- Links a painting robot's shoulder and elbow, 725 mm apart. 400 yearly.
- Origin on the shoulder axis: x along it, y up, z to the elbow.
- Shoulder reducer: face x = 0, spigot Ø140, twelve M10 on Ø115; oil seal 160 × 185 × 10 round its case.
- The turret's ring ends at x = 56; a cable plate fixed to the turret lies at x = −88, and a V-ring seals on it.
- Elbow reducer: face x = −23, spigot Ø118, eight M8 on Ø102. Motor opposite: pilot Ø70, four M6 on Ø90.
- Hard steel rings, 5 mm thick, lie under the heads of both reducers' bolts: Ø140 at the shoulder, Ø125 at the elbow.
- Upper arm's cheek, Ø184, turns between x = −29 and −129.
- Elbow cable plate: seat at x = −131, 102 to 244 mm before the elbow.
- Elbow motor's cover: seat at x = 92, four M6. Outside, two hose clamps on M6 at z = 284 and 439.
- Stops: rails 84 mm wide, centred on x = −9, meet the arm at (y 80, z 105) and (y −119, z −58), 320 J each. An elbow buffer, Ø40 × 30 with M8 stud, stands at z = 556.
- Peak torque 2,200 N·m at the shoulder, 850 at the elbow.
- Cables and purge air pass inside.

The arm is both structure and air duct, so I make it one hollow casting. A356 keeps it light. One sand core, held at hub and barrel, forms the inside. The shoulder reducer's pocket lies behind the closed web and across the draw, so it takes a second core.

Between the joints runs a box with 8 mm walls, about 134 × 121 mm at mid-length. Even the full 2,200 N·m gives less than 20 MPa there.

Each reducer bolts to a milled web: 18 mm thick at the shoulder, 14 mm at the elbow, where the motor sits on the other side. The Ø242 hub ends 2 mm short of the turret's ring and of the cable plate. The Ø184 barrel clears the upper arm's cheek by 3 mm.

The upper face is relieved by up to 16 mm, so the arm can sink into its rail without touching the turret. Its wall is thickened behind that contact, and a lug on the hub meets the other rail. The elbow's buffer stands in a Ø56 pocket with room to bulge.

The part in CadQuery (millimetres):

```python
"""Lower arm."""

import math
import cadquery as cq

LOWER_ARM = 725
DRAFT = math.tan(math.radians(1.5))
STOCK = 3  # cast on to each machined face
LEAD_IN = 0.5
PITCH = {5: 0.8, 6: 1, 8: 1.25, 10: 1.5}
CLEAR = {8: 9, 10: 11}
CENTRE = [(0, 0)]


def polar(r, angle):
    return r * math.cos(math.radians(angle)), r * math.sin(math.radians(angle))


def bolt_circle(d, count, start=0):
    return [polar(d / 2, start + 360 * k / count) for k in range(count)]


def both_x(spots):
    return [(s * x, y) for x, y in spots for s in (1, -1)]


def both_y(spots):
    return [(x, s * y) for x, y in spots for s in (1, -1)]


def side(x, way=1, y=0, z=0, turn=0):
    """A plane across X; its own x is turned from the piece's y toward z."""
    return cq.Plane((x, y, z), (0, *polar(1, turn)), (way, 0, 0))


def raised(plane, height):
    """The plane moved along its normal."""
    return cq.Plane(plane.origin + plane.zDir * height, plane.xDir, plane.zDir)


def rounded(corners):
    """The circles (x, y, r) that round a polygon's corners (x, y, r), anticlockwise; r is negative in a hollow corner."""
    circles = []
    for a, b, c in zip(corners[-1:] + corners[:-1], corners, corners[1:] + corners[:1]):
        corner = cq.Vector(*b[:2])
        u, v = (cq.Vector(*a[:2]) - corner).normalized(), (cq.Vector(*c[:2]) - corner).normalized()
        sine = v.cross(u).z
        centre = corner + (u + v) * (b[2] / abs(sine))
        circles.append((centre.x, centre.y, math.copysign(b[2], sine)))
    return circles


def oblong(x0, x1, y0, y1, r):
    return rounded([(x1, y0, r), (x1, y1, r), (x0, y1, r), (x0, y0, r)])


def keyhole(r, half, length, end=30, neck=14):
    """A disc with a tail along +x."""
    x = math.sqrt((r + neck + 0.2) ** 2 - (half + neck) ** 2)
    return [(0, 0, r), (x, -half - neck, -neck), (length - end, end - half, end), (length - end, half - end, end), (x, half + neck, -neck)]


def rim(circle, angle):
    x, y = polar(circle[2], angle)
    return circle[0] + x, circle[1] + y


def outline(circles, plane, inset=0):
    """The closed belt of tangents and arcs laid round the circles."""
    circles = [(x, y, r - inset) for x, y, r in circles]
    if len(circles) == 1:
        x, y, r = circles[0]
        return cq.Workplane(plane).moveTo(x, y).circle(r)
    pairs = list(zip(circles, circles[1:] + circles[:1]))
    ways = [math.degrees(math.atan2(b[1] - a[1], b[0] - a[0]) - math.acos((a[2] - b[2]) / math.dist(a[:2], b[:2]))) for a, b in pairs]
    belt = cq.Workplane(plane).moveTo(*rim(circles[0], ways[-1]))
    for k, (a, b) in enumerate(pairs):
        if a[2]:
            wrap = (ways[k] - ways[k - 1]) % math.copysign(360, a[2])
            belt = belt.threePointArc(rim(a, ways[k - 1] + wrap / 2), rim(a, ways[k - 1] + wrap))
        belt = belt.lineTo(*rim(b, ways[k]))
    return belt.close()


def pad(circles, plane, height, inset=0):
    return outline(circles, plane, inset).extrude(height)


def lofted(sections, ruled=False):
    return cq.Workplane(obj=cq.Solid.makeLoft([section.val() for section in sections], ruled))


def taper(circles, plane, rows):
    """A loft through one outline at rows of (height, inset)."""
    return lofted([outline(circles, raised(plane, z), inset) for z, inset in rows], ruled=True)


def turned(profile, plane):
    """A revolve of (diameter, z) points about the plane's normal."""
    section = cq.Workplane(cq.Plane(plane.origin, plane.xDir, plane.yDir * -1))
    return section.polyline([(d / 2, z) for d, z in profile]).close().revolve(360, (0, 0, 0), (0, 1, 0))


def barrel(d, z0, z1, plane):
    return cq.Workplane(raised(plane, z0)).circle(d / 2).extrude(z1 - z0)


def land(face, circles):
    """A milled face: all above it is cleared, over the outline grown by 3."""
    return pad(circles, face, STOCK + 2, -3)


def seat(face, d, depth, fit=False):
    """A bored recess, with a lead-in if it is a fit."""
    if not fit:
        return barrel(d, -depth, 0, face)
    return turned([(0, -depth), (d, -depth), (d, -LEAD_IN), (d + 2 * LEAD_IN, 0), (0, 0)], face)


def groove(face, mean, width, depth):
    """The track of an end mill round a circle of the mean diameter."""
    return cq.Workplane(face).circle((mean + width) / 2).circle((mean - width) / 2).extrude(-depth)


GLANDS = {2: (3, 1.5)}  # an O-ring's cord: width and depth of its groove, for 20 to 25% of squeeze


def o_ring(face, bore, cord):
    """The groove of an O-ring sunk in a face."""
    return groove(face, bore + cord, *GLANDS[cord])


V_RING_GAP, V_RING_FITTED = 2, 8  # the running gap; a V-ring VL is 10.5 wide, and seals at 8 +- 1.5


def v_ring_seat(face, d):
    """A sunk collar that the V-ring is stretched over."""
    return seat(face, d + 16, 2).union(groove(raised(face, -2), d + 8, 8, V_RING_FITTED - V_RING_GAP - 2))


def zero_groove(face, r, angle, depth=8):
    """In a joint's rim, cut with its bolt circle. At the axis's zero one gauge key drops into the grooves of both links."""
    return pad([(*polar(r + 9, angle), 3), (*polar(r + 1, angle), 3)], face, -depth)


def drilled(face, spots, d, depth):
    return cq.Workplane(face).pushPoints(spots).circle(d / 2).extrude(-depth)


def pilot(d, depth):
    """Diameter and depth of the drill under a thread."""
    return round(d - PITCH[d] + 0.01, 1), depth + 3 * PITCH[d]


def tapped(face, spots, d, depth):
    """Blind threaded holes."""
    core, bottom = pilot(d, depth)
    profile = [(0, -bottom - 0.18 * core), (core, -bottom), (core, -depth), (d, -depth), (d, 0), (0, 0)]
    tool = turned(profile, cq.Plane.XY()).val()
    return cq.Workplane(face).pushPoints(spots).eachpoint(lambda place: tool.moved(place), True)


ELBOW_COVER_RIM = keyhole(92, 60, 186)
ELBOW_COVER_SCREWS = both_y([(102, 49), (175, 22)])
LOOP_COVER_SCREWS = both_y([(122, 48), (216, 47)])
HUB_D, HUB_LEFT, HUB_RIGHT, ARM_WALL = 242, -86, 54, 8
BARREL_D, BARREL_LEFT, BARREL_RIGHT = 184, -26, 92
BEAM_ROWS = [  # z, left, right, half depth; and the relief of the upper face, which clears the turret cap while the buffer gives
    (40, -74, 50, 92, 2), (130, -74, 52, 81, 8), (240, -74, 58, 72, 16), (400, -72, 62, 63, 5), (550, -70, 63, 61, 0), (630, -70, 64, 66, 0), (700, -70, 64, 76, 0)]
HUB_FACE, HUB_BACK, HUB_WEB = side(HUB_RIGHT), side(HUB_LEFT, -1), side(-18, -1)
ELBOW = dict(z=LOWER_ARM, turn=-90)
BARREL_FACE, BARREL_BACK = side(BARREL_RIGHT, **ELBOW), side(BARREL_LEFT, -1, **ELBOW)
ELBOW_MOTOR_FACE, LOOP_FACE = side(-9, **ELBOW), side(-131, -1, **ELBOW)
LOOP_PAD, LOOP_WINDOW = oblong(102, 244, -58, 58, 28), oblong(146, 228, -34, 34, 18)
SHOULDER_CARRIER, ELBOW_CARRIER, HUB_PAD_D = 140, 118, 146
ELBOW_CARRIER_FACE = raised(BARREL_BACK, -3)
ELBOW_CARRIER_SPOTS = [polar(51, a + b) for a in range(0, 360, 90) for b in (-14, 14)]
HUB_CLIP_FACE = side(-46, -1, y=-21, z=88)
LIP_SEAL_FACE, SHOULDER_COLLAR = side(22), 216  # for the oil seal on the reducer's case, and for the V-ring
HUB_PORT = cq.Plane((8.5, *polar(HUB_D / 2, 240)), (1, 0, 0), (0, *polar(1, 240)))  # the shoulder's filler
ARM_SIDE_FACE, ARM_SIDE_SPOTS = side(63), both_x([(30, 450)])
ARM_CLIP_FACES = [side(x, -1, z=z, turn=-90) for x, z in ((-72.5, 284), (-70.5, 439))]
CLIP_LAND = oblong(-24, 8, -8, 8, 7)
ELBOW_BUFFER_HIGH = 30
ELBOW_BUFFER_STUD = 8
BUFFER_POCKET = 56
STRETCH_BUFFER_FACE = cq.Plane((-3, 43, 556), (-1, 0, 0), (0, 1, 0))


def beam_section(z, left, right, half, relief, inset=0):
    x0, x1, y, r = left + inset, right - inset, half - inset, 26 - inset
    lean, top = y * DRAFT, y - relief
    corners = [(x1, 0, 0), (x1 - lean, top, r), (x0 + lean, top, r), (x0, 0, 0), (x0 + lean, -y, r), (x1 - lean, -y, r)]
    return outline(rounded(corners), cq.Plane((0, 0, z), (1, 0, 0), (0, 0, 1)))


def lower_arm_skin():
    lug = [(*polar(95, 130), 25), (*polar(128, 146), 15), (*polar(60, 172), 83), (*polar(128, 198), 15), (*polar(95, 214), 25)]
    return (
        lofted([beam_section(*row) for row in BEAM_ROWS])
        .union(taper(LOOP_PAD, LOOP_FACE, [(-83, 1), (STOCK, 0)]))
        .cut(barrel(BARREL_D + 10, 0, 120, BARREL_BACK))  # room for the upper arm's cheek
        .union(barrel(HUB_D, HUB_LEFT - STOCK, HUB_RIGHT + STOCK, side(0)))
        .union(taper(lug, side(0), [(-36, 6), (-30, 0), (16, 0), (22, 6)]))
        .union(pad(ELBOW_COVER_RIM, raised(BARREL_FACE, STOCK), -60))
        .union(barrel(BARREL_D, -70, STOCK, BARREL_BACK))
        .cut(taper([(0, 0, BUFFER_POCKET / 2)], STRETCH_BUFFER_FACE, [(0, 0), (ELBOW_BUFFER_HIGH, -2)]))
    )


def lower_arm_room():
    room = (
        lofted([beam_section(*row, ARM_WALL) for row in BEAM_ROWS])
        .cut(barrel(HUB_D - 10, -16, 70, side(0)))
        .cut(barrel(HUB_PAD_D, -4, STOCK, HUB_WEB))  # carries the bolt ring all round
        .cut(barrel(BARREL_D + 26, -10, 120, BARREL_BACK))
        .union(turned([(0, -15), (BARREL_D - 30, -15), (BARREL_D - 20, -20), (BARREL_D - 20, -130), (0, -130)], BARREL_BACK))
        .cut(barrel(122, -20, 0, BARREL_BACK))
        .union(turned([(0, 8), (ELBOW_CARRIER - 6, 8), (ELBOW_CARRIER - 6, 0), (64, 0), (64, -30), (0, -30)], BARREL_BACK))
        .union(pad(oblong(40, 164, -38, 38, 16), raised(BARREL_FACE, 8), -70))
        .union(pad(LOOP_WINDOW, raised(LOOP_FACE, 8), -93))
        .union(turned([(0, HUB_LEFT - 8), (208, HUB_LEFT - 8), (208, -24), (192, -16), (HUB_PAD_D, -16), (140, -21), (0, -21)], side(0)))
        .union(turned([(0, 3), (SHOULDER_CARRIER - 6, 3), (SHOULDER_CARRIER - 6, 4), (178, 4), (179, 25), (200, 25),
                       (202, HUB_RIGHT + 8), (0, HUB_RIGHT + 8)], side(0)))
        # backs the wall that meets the buffer
        .cut(pad(rounded([(58, 84, 4), (100, 84, 4), (100, 170, 4), (65, 170, 4), (54, 126, 20)]), side(HUB_LEFT), HUB_RIGHT - HUB_LEFT))
        # the pocket's wall, and the boss for its buffer's stud
        .cut(turned([(0, -24), (20, -24), (28, -ARM_WALL), (BUFFER_POCKET + ARM_WALL, -ARM_WALL), (BUFFER_POCKET + 2 * ARM_WALL, 0),
                     (BUFFER_POCKET + 2 * ARM_WALL + 2, 15), (0, 15)], STRETCH_BUFFER_FACE))
        .cut(barrel(18, -34, 0, HUB_CLIP_FACE))
        .cut(drilled(ARM_SIDE_FACE, ARM_SIDE_SPOTS, 18, 20))
    )
    for face in ARM_CLIP_FACES:
        room = room.cut(barrel(18, -20, 0, face))
    return room


arm = lower_arm_skin().cut(lower_arm_room())

for face in ARM_CLIP_FACES:
    arm = arm.cut(land(face, CLIP_LAND)).cut(tapped(face, CENTRE, 6, 10))

arm = (
    arm.cut(land(LOOP_FACE, LOOP_PAD))
    .cut(tapped(LOOP_FACE, LOOP_COVER_SCREWS, 6, 16))
    .cut(tapped(LOOP_FACE, both_y([(170, 44)]), 5, 11))
    .cut(tapped(LOOP_FACE, [(122, 16)], 6, 13))
)

arm = (
    arm.cut(land(HUB_BACK, [(0, 0, HUB_D / 2)]))
    .cut(v_ring_seat(HUB_BACK, SHOULDER_COLLAR))
    .cut(seat(raised(HUB_WEB, STOCK), HUB_PAD_D, STOCK))
    .cut(tapped(HUB_CLIP_FACE, CENTRE, 6, 12))
)

arm = (
    arm.cut(seat(raised(BARREL_BACK, STOCK), BARREL_D + 4, STOCK))
    .cut(seat(BARREL_BACK, ELBOW_CARRIER, 3, True))
    .cut(seat(ELBOW_CARRIER_FACE, 70, 17, True))
    .cut(o_ring(ELBOW_CARRIER_FACE, 75, 2))
    .cut(drilled(ELBOW_CARRIER_FACE, ELBOW_CARRIER_SPOTS, CLEAR[8], 14))
    .cut(drilled(ELBOW_CARRIER_FACE, bolt_circle(90, 4, 45), 6, 14))
    .cut(zero_groove(BARREL_BACK, BARREL_D / 2, -90))
    .cut(land(BARREL_FACE, ELBOW_COVER_RIM))
    .cut(tapped(BARREL_FACE, ELBOW_COVER_SCREWS, 6, 16))
    .cut(seat(raised(ELBOW_MOTOR_FACE, STOCK), 128, STOCK))
)

arm = (
    arm.cut(seat(raised(HUB_FACE, STOCK + 2), HUB_D + 8, STOCK + 2))
    .cut(seat(raised(LIP_SEAL_FACE, STOCK), 197, STOCK))
    .cut(seat(LIP_SEAL_FACE, 185, 10, True))
    .cut(seat(side(4), SHOULDER_CARRIER, 4, True))
    .cut(o_ring(side(0), 75, 2))  # inside and outside the bolts
    .cut(o_ring(side(0), 130, 2))
    .cut(drilled(side(0), bolt_circle(115, 12, 15), CLEAR[10], 18))
    .cut(tapped(ARM_SIDE_FACE, ARM_SIDE_SPOTS, 6, 10))
    .cut(zero_groove(HUB_FACE, HUB_D / 2, 90, 4))
    .cut(tapped(HUB_PORT, CENTRE, 10, 13))
    .cut(drilled(HUB_PORT, CENTRE, 8.5, 35))
    .cut(tapped(STRETCH_BUFFER_FACE, CENTRE, ELBOW_BUFFER_STUD, 14))
)

result = arm
```
